- Rotor shaft of a six-pole servomotor, 2,000 rpm, 1.44 N m continuous and 3.4 N m peak at the front end.
- Datum: the motor's flange face; forward is plus.
- Front: a clamping hub with a 9 mm bore grips from 4 to 12. Its bore ends at 20.5.
- Front bearing 12 × 28 × 8, from -12 to -4, fixed both ways. Rear bearing 10 × 26 × 8, from -170.5 to -162.5, pushed forward by 60 N.
- Magnet tiles from -138 to -33, bore 21.5 mm, glued. They need a magnetic return path inside them.
- A 16 mm bore plate, 8 long, is shrunk on at each end of the tiles.
- Sensor hub, bore 8 mm, from -193 to -177, clamped at any angle by an M8 × 0.75 nut, 4 thick, behind it.
- Encoder coupling, bore 6 mm, from -216.5 to -210.5.
- 300 a year.

The magnets need iron behind them, and the torque needs a shaft. One piece of C45 does both: the 21.5 mm core, 105 long, is turned solid with the shaft, so there is no joint between them to slip or run out. It is turned from both ends, and its seats are ground between centres. Plain end faces would give the centres nothing to run in, so each has a 60° centre hole, drilled 1.6 mm, 3.35 mm wide at its mouth and 3.5 mm deep. The 6 mm stub has room for it: its chamfer leaves a 5 mm face, so 0.8 mm stands all round the mouth.

Diameters fall from the core toward each end, so every ring and hub goes on from its own side. The bearings press on with 0.01 mm of interference. Shoulders of 14.5 and 14 mm stop them, and a circlip groove holds the front one.

The front end is a plain 9 mm, 20 long, without a key. Peak torque gives 16 × 3,420 / (π × 9³) = 24 MPa there, so a clamp's friction decides, not the steel.

At the rear, the sensor hub's seat is 7.98 mm for a slip fit. An M8 × 0.75 thread follows, with a relief 1.5 wide, then a 6 mm stub for the coupling.

The part in CadQuery (millimetres):

```python
"""Motor shaft. Its z = 0 is the rear end, 218 behind the motor's flange face, and z points forward; names in _X count from the flange face."""

import cadquery as cq

EDGE = 0.5  # lead-in chamfer
K5 = 0.01
CLOSE = 0.02


def lands(start, *rows, edge=EDGE):
    """Half profile (radius, z) of stepped diameters with chamfered edges; a row is (diameter, z of its end)."""
    points = []
    for k, (d, end) in enumerate(rows):
        steps = [(d - rows[n][0]) / 2 if 0 <= n < len(rows) else d for n in (k - 1, k + 1)]
        first, last = (round(max(min(edge, 0.3 * step, 0.3 * (end - start)), 0), 2) for step in steps)
        points += [(d / 2 - first, start)] * bool(first) + [(d / 2, start + first), (d / 2, end - last)]
        points += [(d / 2 - last, end)] * bool(last)
        start = end
    return points


FRONT_BEARING = (12, 28, 8)  # 6001
REAR_BEARING = (10, 26, 8)  # 6000
CLIP_12 = (11.5, 1, 3.3, 1.8, 1.7)
CLIP_PLAY = 0.05
SHEET_T = 0.5
SHEETS = 210
STACK_X = -138
STACK_L = SHEETS * SHEET_T
CORE_D = 21.5
END_PLATE_BORE = 16
END_PLATE_L = 8
END_PLATE_SEAT = END_PLATE_BORE + 0.04
SHAFT_END_D, SHAFT_END_L, STUB_D, SENSOR_SEAT_D = 9, 20, 6, 8
SHAFT_REAR_X = -218
FRONT_BEARING_X = -12
REAR_BEARING_X = -170.5
SENSOR_HUB_X = -193
SENSOR_HUB_L = 16
NUT_THREAD_X = -198
NUT_RELIEF = (6.8, -191, 1.5)
CENTRE_DRILL_D, CENTRE_MOUTH_D, CENTRE_L = 1.6, 3.35, 3.5  # 60 degree centre holes, in which the shaft runs while its seats are ground
CORE_FROM, SHAFT_L = STACK_X - SHAFT_REAR_X, SHAFT_END_L - SHAFT_REAR_X
SHAFT_RELIEF = (NUT_RELIEF[0], NUT_RELIEF[1] - SHAFT_REAR_X, NUT_RELIEF[2])
SHAFT_OUT = lands(0, (STUB_D, NUT_THREAD_X - SHAFT_REAR_X), (SENSOR_SEAT_D, SHAFT_RELIEF[1] + SHAFT_RELIEF[2] / 2),
                  (SENSOR_SEAT_D - CLOSE, SENSOR_HUB_X + SENSOR_HUB_L - SHAFT_REAR_X),
                  (REAR_BEARING[0] + K5, REAR_BEARING_X + REAR_BEARING[2] - SHAFT_REAR_X), (14, CORE_FROM - END_PLATE_L - 1),
                  (END_PLATE_SEAT, CORE_FROM), (CORE_D, CORE_FROM + STACK_L),
                  (END_PLATE_SEAT, CORE_FROM + STACK_L + END_PLATE_L + 1), (14.5, FRONT_BEARING_X - SHAFT_REAR_X),
                  (FRONT_BEARING[0] + K5, -SHAFT_REAR_X), (SHAFT_END_D, SHAFT_L))
SHAFT_GROOVE = (CLIP_12[0], FRONT_BEARING_X + FRONT_BEARING[2] - SHAFT_REAR_X, CLIP_12[1] + CLIP_PLAY)

shaft = (
    cq.Workplane("XZ")
    .polyline([(0, 0), *SHAFT_OUT, (0, SHAFT_L)])
    .close()
    .revolve(360, (0, 0, 0), (0, 1, 0))
)
for d, start, width in (SHAFT_GROOVE, SHAFT_RELIEF):
    shaft = shaft.cut(cq.Workplane("XY", origin=(0, 0, start)).circle(CORE_D / 2).circle(d / 2).extrude(width))
for end in ("<Z", ">Z"):  # a centre hole in each end
    shaft = shaft.faces(end).workplane(origin=(0, 0, 0)).cskHole(CENTRE_DRILL_D, CENTRE_MOUTH_D, 60, depth=CENTRE_L)

result = shaft
```
